We need the piece that closes the stand of a battery-driven display model from below and holds its three AA cells. Datum: centre of the underside, x lengthwise, z up.

- Stand: opening 226 × 126; fixing bosses for ST2.2 tapping screws end at z = 2, at (±106, ±55). Ceiling at z = 25.8. Electronics fill the space beyond y = 29 above z = 6.
- Cells: up to 14.5 × 50.5, along x, axes at y = −16, 0, 16 and z = 9.4.
- Contacts: screwed down at z = 23.4, at (−20, −16), (20, 16), (20, −8) and (−20, 8), with ST2.2 tapping screws 4.5 long. Their 7 wide leaves hang down at x = ±24.4 to ±26.7 beside every cell end.
- Door: 74 × 52 × 2, flush, x = −33 to 41. Two tabs 6 wide at y = ±14 reach 2.5 past its −x end, at z = 2 to 3.5. It slides 3 toward +x to unhook. Its M2 screw at (37, 0) has thread from z = 5 to 8.

Indoor use; 30,000 a year.

The cells set the shape: a box that opens downward, moulded in one with a 2 mm plate. ABS is tough enough for tapping screws and for a door that is opened often. The plate is 225 × 125, which leaves 0.5 all round in the stand.

The box's roof is at z = 16.9, 0.25 above the largest cell. Two ribs, 1.2 thick, hang between the cells and keep them in their rows. A plus or minus is sunk 0.4 into the roof over each cell end.

Six windows let the contact leaves through. The contact posts stand on top of the roof, and their pilot holes stop 1.3 short of its underside, so a live screw can't touch a cell.

The door's recess is 77.6 long, which gives it the 3 of travel that frees its tabs. Its screw would soon wear a thread in plastic, so a 3 × 3 brass insert sits in a boss. A ledge 1.6 thick backs the recess. Every opening lies along the pull, so the tool needs no slide.

The model, in FreeCAD:

```python
"""Floor. Closes the stand from below and holds three cells"""

import math

import FreeCAD as App
import Part
from FreeCAD import Vector

WALL = 2
DRAFT = 0.6
PLAY = 0.3
PILOT = 1.8
CLEAR = 2.7
BOSS = 5.2
STAND_L = 230
STAND_W = 130


def mirrored(*points):
    """The points and their images in both axes."""
    return sorted({(i * x, j * y) for x, y in points for i in (-1, 1) for j in (-1, 1)})


FLOOR_Z = 2.2
CELL_L = 50.3
CELLS_Y = (-16, 0, 16)
BAY_L, BAY_W, BAY_ROOF, DOOR_L, DOOR_W, DOOR_SCREW, TABS = 60, 47.4, 19.1, 74, 52, (37, 0), (-14, 14)
LEAF_W = 7
CONTACT_Z = 25.6
CONTACT_X = 20
CONTACT_SCREW_L = 4.5
DOOR_SCREW_L = 8
DOOR_THREAD = 2
INSERT_D = 3
INSERT_L = 3
FLOOR_SCREWS = mirrored((106, 55))
HERE = [(0, 0)]


def place(solid, z, at):
    """The solid at height z at each place."""
    return [solid.translated(Vector(x, y, z)) for x, y in at]


def outline(length, width, z, r=0):
    """A centred rectangle at height z, with corners of radius r."""
    x, y = length / 2 - r, width / 2 - r
    corners = [Vector(x, y, z), Vector(-x, y, z), Vector(-x, -y, z), Vector(x, -y, z)]
    if not r:
        return Part.makePolygon(corners + corners[:1])
    arcs = [Part.makeCircle(r, c, Vector(0, 0, 1), 90 * i, 90 * (i + 1)) for i, c in enumerate(corners)]
    edges = []
    for arc, following in zip(arcs, arcs[1:] + arcs[:1]):
        edges += [arc, Part.makeLine(arc.Vertexes[-1].Point, following.Vertexes[0].Point)]
    return Part.Wire(edges)


def block(length, width, z0, z1, at=HERE, r=0):
    """A drafted block from z0 to z1 at each place, narrowing toward z1."""
    inset = abs(z1 - z0) * math.tan(math.radians(DRAFT))
    base = outline(length, width, 0, r)
    end = outline(length - 2 * inset, width - 2 * inset, z1 - z0, r - inset if r else 0)
    return place(Part.makeLoft([base, end], True, True), z0, at)


def boss(d, z0, z1, at=HERE, taper=DRAFT):
    """A drafted round boss from z0 to z1 at each place, narrowing toward z1."""
    height = abs(z1 - z0)
    tip = d / 2 - height * math.tan(math.radians(taper))
    direction = Vector(0, 0, math.copysign(1, z1 - z0))
    return place(Part.makeCone(d / 2, tip, height, Vector(0, 0, 0), direction), z0, at)


def hole(d, z0, z1, at=HERE):
    return place(Part.makeCylinder(d / 2, abs(z1 - z0)), min(z0, z1), at)


def pilot(mouth, end, at=HERE):
    """A cored hole in which a tapping screw forms its thread."""
    return boss(PILOT, mouth, end, at, taper=0.8)


CONTACTS = [(-CONTACT_X, CELLS_Y[0]), (CONTACT_X, CELLS_Y[2]), (CONTACT_X, CELLS_Y[0] / 2), (-CONTACT_X, CELLS_Y[2] / 2)]
LEAF_WINDOWS = mirrored(*[(CELL_L / 2 + 1.4, y) for y in CELLS_Y])
PLUS_SIGNS = [(-13 if y else 13, y) for y in CELLS_Y]
DOOR_X = (DOOR_L - BAY_L) / 2 - 3

roof, seat = BAY_ROOF - FLOOR_Z, CONTACT_Z - FLOOR_Z
post_d = BOSS + 2 * (seat - roof - 1.6) * math.tan(math.radians(DRAFT))

floor = (
    block(STAND_L - 2 * WALL - 1, STAND_W - 2 * WALL - 1, 0, WALL, r=2)[0]
    .fuse(block(DOOR_L + 7.5, DOOR_W + 4, WALL, WALL + 1.6, [(DOOR_X + 1.5, 0)], r=2))  # ledge for the door
    .fuse(block(BAY_L + 3.6, BAY_W + 3.6, WALL, roof + 1.6, r=2))
    .fuse(boss(2 * INSERT_D + 0.4, WALL, DOOR_SCREW_L, [DOOR_SCREW]))
    .cut(hole(INSERT_D, DOOR_SCREW_L, DOOR_SCREW_L - INSERT_L, [DOOR_SCREW]))
    .cut(hole(DOOR_THREAD + PLAY, 0, DOOR_SCREW_L, [DOOR_SCREW]))
    .cut(block(DOOR_L + 3.6, DOOR_W + 0.6, 0, WALL, [(DOOR_X + 1.5, 0)], r=1))
    .cut(block(BAY_L + 0.4, BAY_W + 0.4, 0, roof))
    .fuse(block(CELL_L - 10, 1.2, roof, roof - 7, [(0, y / 2) for y in CELLS_Y[::2]]))  # ribs between the cells
    .cut(block(8, 7, WALL, WALL + 1.6, [(DOOR_X - DOOR_L / 2 - 1, y) for y in TABS]))
    .cut(block(5, LEAF_W + 0.6, roof, roof + 1.6, LEAF_WINDOWS))
    .cut(block(5, 1.2, roof, roof + 0.4, mirrored(*PLUS_SIGNS)))  # a plus or a minus over each end of a cell
    .cut(block(1.2, 5, roof, roof + 0.4, PLUS_SIGNS))
    .fuse(boss(post_d, roof + 1.6, seat, CONTACTS))
    .cut(pilot(seat, seat - CONTACT_SCREW_L - 0.7, CONTACTS))  # blind: the live screws can't reach the cells
    .cut(hole(CLEAR, 0, WALL, FLOOR_SCREWS))
    .removeSplitter()
)

result = floor
Part.show(result)
```
